We need the cross member under each end of a rack. Datum: midway between its castor axes, on the underside; x across, y toward the rack's middle, z up. Both sides are alike.

- Posts stand at z = 0, x = 248 to 298, front face at y = -20, with a step at x = 248 that must be held from closing in. M8 nuts behind: x = 283, z = 20.5 and 55.5.
- Side beams: x = 272 to 296, underside z = 7, running inward. They can hold this piece against rolling.
- Castor plates bolt on from below with M6, at x = 231 and 289, y = ±39.
- Levelling feet: x = 170, y = 0, stem up to z = 36 when set for rolling; each screws into a 6 thick plate welded into your piece.
- Gear starts at z = 65.

Also needed: an M6 earth point and M8 floor rods. Each post brings 1,475 N, carried by the feet. 4,000 a year, indoors.

The posts stand outboard of the feet, so this piece bends. With the lever to the post's outer side, 1,475 × 128 = 189 N·m. A hat section in 2 mm S235, 63 high and 52 wide with flanges 97 overall, has about 7,200 mm³ at the foot, so 26 MPa on level feet. It clears the raised stem and stays 2 under the gear.

The crown stops at x = 247.8 as a shoulder for the post's step, with 0.2 for paint. The outer wall runs on over the post's face and takes both bolts.

The inner wall stops at x = 270, 2 short of the beam, but a strip 7 high continues beneath it. That seat presses up on the beam when the base tries to roll.

The outer flange has a 9 hole beside each foot for a floor rod, and the inner wall a 6.6 hole for the earth screw. Laser and four bends make it; the 6 mm stud holes are drilled to size. The relief beside the shoulder is the place to watch in a load test.

The part in CadQuery (millimetres):

```python
"""Base bracket. A hat section; origin midway between its castors, the outer wall toward -y."""

import cadquery as cq

WIDTH = 600
DEPTH = 657
T, R = 2, 2  # sheet, and its inside bend radius
BEND = R + T  # from an outer face to the start of the flat
RELIEF, RELIEF_PAST = 2, 1  # slot where a flange ends: its width, and its reach past the bend
CORNER_R = 3
POST_X, POST_Y = WIDTH / 2 - T, 300  # outer corner of a post
M8_HOLE, M6_HOLE, STUD_HOLE = 9, 6.6, 6
BEAM_H = 62
BEAM_W = 24
BEAM_Z = (38, 472)  # middles, above the post's foot
BOLT_ROWS = 35
TAB_BOLT_X = 13
POST_FACE = 50
BOLT_X = T + TAB_BOLT_X
BOLT_Z = [z + s * BOLT_ROWS / 2 for z in BEAM_Z for s in (-1, 1)]
SHOULDER_PLAY = 0.2  # two coats: the posts' steps bear on the brackets' shoulders, which set the rails' width
SPAN = 2 * (POST_X - POST_FACE - SHOULDER_PLAY)  # from shoulder to shoulder
HAT_H, CASTOR_Y = 63, 280
HAT_W = 52
HAT_OUT = CASTOR_Y - POST_Y - T  # the walls' outer faces, from the line of the castors
HAT_IN, HAT_FLANGES = HAT_OUT + HAT_W, DEPTH - 2 * CASTOR_Y
WALL_END = POST_X - T - BEAM_W - 2  # the inner wall stops short of the beam's lips
SEAT_H, SEAT_R = BEAM_Z[0] - BEAM_H / 2, 6  # and runs on under the beam, which keeps the base from twisting on its feet
EARTH_Z = 30
ANCHOR_Y = -36  # holes for M8 rods into the floor, one by each foot; they hold the rack down when gear is drawn out
CASTOR_X = 260
PLATE_STUDS = (58, 78)
FOOT_X = 170
M = T / 2
HAT_LINE = [(-HAT_FLANGES / 2, T), (HAT_OUT, T), (HAT_OUT, HAT_H),
            (HAT_IN, HAT_H), (HAT_IN, T), (HAT_FLANGES / 2, T),
            (HAT_FLANGES / 2, 0), (HAT_IN - T, 0), (HAT_IN - T, HAT_H - T),
            (HAT_OUT + T, HAT_H - T), (HAT_OUT + T, 0), (-HAT_FLANGES / 2, 0)]


def at_bend(edge):
    """Whether an edge along the hat lies at a bend, not at a flange's tip."""
    return abs(edge.Center().y) < HAT_FLANGES / 2 - T


def inside_bend(edge):
    """Whether an edge lies on the inside of its bend."""
    return M < edge.Center().z < HAT_H - M


bracket = (
    cq.Workplane("YZ")
    .polyline(HAT_LINE)
    .close()
    .extrude(WIDTH / 2)
    .edges("|X")
    .filter(lambda e: at_bend(e) and inside_bend(e))
    .fillet(R)
    .edges("|X")
    .filter(lambda e: at_bend(e) and not inside_bend(e))
    .fillet(BEND)
)

# the crown ends in a shoulder for the post
bracket = bracket.cut(
    cq.Workplane("XY")
    .box(WIDTH, HAT_W, HAT_H, centered=False)
    .translate((SPAN / 2, HAT_OUT, HAT_H - BEND - RELIEF_PAST))
)

# seat for the beam
bracket = bracket.cut(
    cq.Workplane("XY")
    .box(WIDTH, T, 2 * HAT_H, centered=False)
    .edges("|Y")
    .fillet(SEAT_R)
    .translate((WALL_END, HAT_IN - T, SEAT_H))
)

ear = (
    cq.Workplane("XY")
    .box((WIDTH - SPAN) / 2 - RELIEF, T, HAT_H / 2, centered=False)
    .edges("|Y")
    .edges(">X and >Z")
    .fillet(CORNER_R)
    .translate((SPAN / 2 + RELIEF, HAT_OUT, HAT_H / 2))
)
bracket = bracket.union(ear)

bracket = bracket.cut(
    cq.Workplane("XZ", origin=(0, HAT_OUT, 0))
    .pushPoints([(POST_X - BOLT_X, z) for z in BOLT_Z[:2]])
    .circle(M8_HOLE / 2)
    .extrude(-T)
)
bracket = bracket.cut(
    cq.Workplane("XY", origin=(CASTOR_X, 0, 0))
    .rarray(*PLATE_STUDS, 2, 2)
    .circle(STUD_HOLE / 2)
    .extrude(T)
)
bracket = bracket.cut(
    cq.Workplane("XY", origin=(FOOT_X, ANCHOR_Y, 0))
    .circle(M8_HOLE / 2)
    .extrude(T)
)

bracket = (
    bracket.edges("|Z and >X")
    .edges("<Y or >Y")
    .fillet(CORNER_R)
    .mirror("YZ", union=True)
)

# earth point
result = bracket.cut(
    cq.Workplane("XZ", origin=(0, HAT_IN, EARTH_Z))
    .circle(M6_HOLE / 2)
    .extrude(T)
)
```
